Where a model aircraft's wing starts to taper, this rib is glued to the outer face of the last straight rib and carries the inner end of the tip's covering.

Coordinates are station aft of the leading edge, height, and corner radius. The top runs through (0,0), (0,12,R25), (22,35,R90), (70,55,R230), (160,68,R450), (290,55,R700), (410,30,R700) and (530,-6.5). The underside returns through (530,-10), (295,17,R650), (195,14,R650), (55,-10,R450) and (0,-9,R8). Film and glue take 0.15 mm of this outline.

A 25 mm spar passes at (120,36) and a 12 mm one at (320,29). A 5 mm square nose strip starts here, centred at (3,1), and runs aft at 12.8 degrees towards the tip. The trailing strip is 24 mm wide: its front 10 mm is 3 mm thick and lies under the rib, and its rear 14 mm is full depth. Six ribs are needed a year; their load is the film's tension.

The film's chordwise tension loads the rib in its own plane, and the neighbouring rib backs it against the spanwise pull, so 2 mm plywood is enough. Laser cutting gives the curved outline and every seat in one operation.

The outline is set in by 0.15 mm, which brings the film flush with the wing's section. I also shrink the section by about 0.1%, because the taper has already begun within this rib's thickness.

Inside, the rib is a truss: a 6 mm rim, 5 mm diagonals, and posts 10 and 22 mm wide at the spars. Window corners have a 2 mm radius. The spar holes have 0.2 mm of play, so the rib can be threaded on from the tip.

Only the nose strip has a notch, since the other stringers end at the rib inboard. It is cut 0.7 mm further aft to clear the sweep. At the rear, the rib stops against the step in the trailing strip and rests on its thin front part.

The part in build123d (millimetres):

```python
"""Kink rib."""

import math
from collections import namedtuple
from functools import cache
from build123d import *

PLY, THIN_PLY = 3, 2
FILM = 0.05
BOND = 0.1  # glue line under the film
UNDER = FILM + BOND
PLAY = 0.2
STRINGER = 5  # square spruce
CAP, BAR, WINDOW_R = 6, 5, 2  # rims, bars and corners of the trusses
CHORD, EDGE_H = 530, -10
WING_TOP = [(0, 0), (0, 12, 25), (22, 35, 90), (70, 55, 230), (160, 68, 450), (290, 55, 700), (410, 30, 700), (CHORD, EDGE_H + 3.5)]
WING_BOTTOM = [(CHORD, EDGE_H), (295, 17, 650), (195, 14, 650), (55, -10, 450), (0, -9, 8), (0, 0)]
KINK_X, FENCE_X = 850, 967
TIP_X = FENCE_X - BOND
TIP_SCALE = 0.95  # in the last bay the leading edge sweeps back
MAIN_SPAR = (120, 36)
MAIN_SPAR_D = 25
REAR_SPAR, REAR_SPAR_D = (320, 29), 12
NOSE_STRINGER = (3, 1, 90)  # station, height, angle
EDGE_W, EDGE_LAND = 24, 14  # trailing edge: the ribs lie in its rebate, and the top skin on the tapered land behind them
AILERON_SERVO_Y = -135  # its shaft, ahead of the trailing edge
Servo = namedtuple("Servo", "length width height shaft flange sunk pitch rows screw arm")
STANDARD = Servo(40, 20, 37, 10, 54, 7.5, 48, (-5, 5), 2.9, 30)  # standard servo, holes 48 x 10
SEAT_L = 94
CUT = Mode.SUBTRACT


def inset(corners, depth):
    """The chain that runs depth inside this one."""
    points = [Vector(*c[:2]) for c in corners]
    ways = [(b - a).normalized() for a, b in zip(points, points[1:])]
    moved = []
    for corner, point, a, b in zip(corners, points, ways[:1] + ways, ways + ways[-1:]):
        at = point + Vector(a.Y + b.Y, -a.X - b.X) * (depth / (1 + a.dot(b)))
        moved.append((at.X, at.Y, *(r + depth * math.copysign(1, a.cross(b).Z) for r in corner[2:])))
    return moved


def at_tip(corners, x=TIP_X):
    """Scaled about its rear end, so that one section of trailing edge fits all along."""
    scale, rear = 1 - (1 - TIP_SCALE) * (x - KINK_X) / (TIP_X - KINK_X), max(corners)[1]
    return [(CHORD + (s - CHORD) * scale, rear + (h - rear) * scale, *r) for s, h, *r in corners]


def contour(corners):
    points = [Vector(*c[:2]) for c in corners]
    with BuildLine() as line:
        last = points[0]
        for corner, before, point, after in zip(corners[1:], points, points[1:], points[2:]):
            a, b = (point - before).normalized(), (after - point).normalized()
            back = sum(corner[2:]) * math.tan(math.radians(a.get_angle(b)) / 2)
            Line(last, point - a * back)
            last = point + b * back
            if back:
                TangentArc(point - a * back, last, tangent=a)
        Line(last, points[-1])
    return line.wire()


def area(*chains):
    """What the chains enclose, each joined to the next by a straight line."""
    with BuildSketch() as sketch:
        with BuildLine():
            for chain, following in zip(chains, chains[1:] + chains[:1]):
                add(contour(chain))
                if math.dist(chain[-1][:2], following[0][:2]) > 1e-6:
                    Line(chain[-1][:2], following[0][:2])
        make_face()
    return sketch.sketch


def heading(a, b):
    return math.degrees(math.atan2(b[1] - a[1], b[0] - a[0]))


def spot(station, height, angle=0):
    return Location((station, height), angle)


def span(x0, x1, y0, y1, radius=0):
    """A rectangle by its edges."""
    with BuildSketch() as sketch:
        with Locations(((x0 + x1) / 2, (y0 + y1) / 2)):
            RectangleRounded(abs(x1 - x0), abs(y1 - y0), radius) if radius else Rectangle(abs(x1 - x0), abs(y1 - y0))
    return sketch.sketch


def notches(spots, width=STRINGER, floor=STRINGER / 2):
    """Seats that open outward, with their floors below the spots."""
    with BuildSketch() as sketch:
        with Locations(*(spot(*s) for s in spots)):
            add(span(-(width + PLAY) / 2, (width + PLAY) / 2, -floor, 2 * STRINGER))
    return sketch.sketch


def discs(centres, diameter):
    with BuildSketch() as sketch:
        with Locations(*centres):
            Circle(diameter / 2)
    return sketch.sketch


def windows(outline, rim, bars, pads=()):
    """The openings of a truss. bars: (width, node, node, ...); pads: (x, y, radius) that stay solid."""
    with BuildSketch() as inside:
        add(Face(outline.face().outer_wire().offset_2d(-rim)))
        for width, *nodes in bars:
            for a, b in zip(nodes, nodes[1:]):
                with Locations(spot((a[0] + b[0]) / 2, (a[1] + b[1]) / 2, heading(a, b))):
                    SlotCenterToCenter(math.dist(a, b), width, mode=CUT)
        for x, y, radius in pads:
            add(discs([(x, y)], 2 * radius), mode=CUT)
    with BuildSketch() as rounded:
        for face in inside.faces():
            if face.area / face.outer_wire().length > 1.5 * WINDOW_R:
                add(Face(face.outer_wire().offset_2d(-WINDOW_R).offset_2d(WINDOW_R)))
    return rounded.sketch


def post(station, width):
    return width, (station, -100), (station, 200)


def stringer_pads(spots):
    return [(s, h, STRINGER / 2 + CAP) for s, h, _ in spots]


def edge_spot(bottom):
    """On the flat underside, at the trailing edge."""
    return spot(*bottom[0], heading(bottom[1], bottom[0]))


def edge_seat(bottom, land):
    """What a rib leaves free for that strip."""
    with BuildSketch() as sketch:
        with Locations(edge_spot(bottom)):
            add(span(-EDGE_W - PLAY / 2, 5, -5, UNDER + PLY))
            add(span(-land - PLAY / 2, 5, -5, EDGE_W))
    return sketch.sketch


def spar_holes():
    with BuildSketch() as sketch:
        add(discs([MAIN_SPAR], MAIN_SPAR_D + PLAY))
        add(discs([REAR_SPAR], REAR_SPAR_D + PLAY))
    return sketch.sketch


SEAT_Y = AILERON_SERVO_Y - STANDARD.length / 2 + STANDARD.shaft
RIB_BARS = [post(MAIN_SPAR[0], 10), post(REAR_SPAR[0], 22), (BAR, (120, -5), (200, 66), (262, 10), (320, 52)), post(0, 40), post(CHORD, 170)]


def rib_section(top, bottom, spots, seat=False, bars=()):
    outline = area(inset(top, UNDER), inset(bottom, UNDER))
    pads = [(*MAIN_SPAR, MAIN_SPAR_D / 2 + CAP), *stringer_pads(spots)]
    with BuildSketch() as sketch:
        add(outline)
        add(windows(outline & span(-10, 470, -50, 100), CAP, [*RIB_BARS, *bars], pads), mode=CUT)
        add(spar_holes(), mode=CUT)
        if spots:
            add(notches(spots), mode=CUT)
        add(edge_seat(WING_BOTTOM, EDGE_LAND), mode=CUT)
        if seat:
            with Locations(edge_spot(WING_BOTTOM)):
                add(span(SEAT_Y - (SEAT_L + PLAY) / 2, SEAT_Y + (SEAT_L + PLAY) / 2, -5, UNDER + PLY), mode=CUT)
    return sketch.sketch


@cache
def make_kink_rib():
    """It doubles the last rib, and bears the tip's film."""
    top, bottom = (at_tip(chain, KINK_X + THIN_PLY) for chain in (WING_TOP, WING_BOTTOM))
    with BuildPart() as part:
        extrude(rib_section(top, bottom, [(NOSE_STRINGER[0] + 0.7, *NOSE_STRINGER[1:])]), THIN_PLY)
    return part.part


result = make_kink_rib()
```
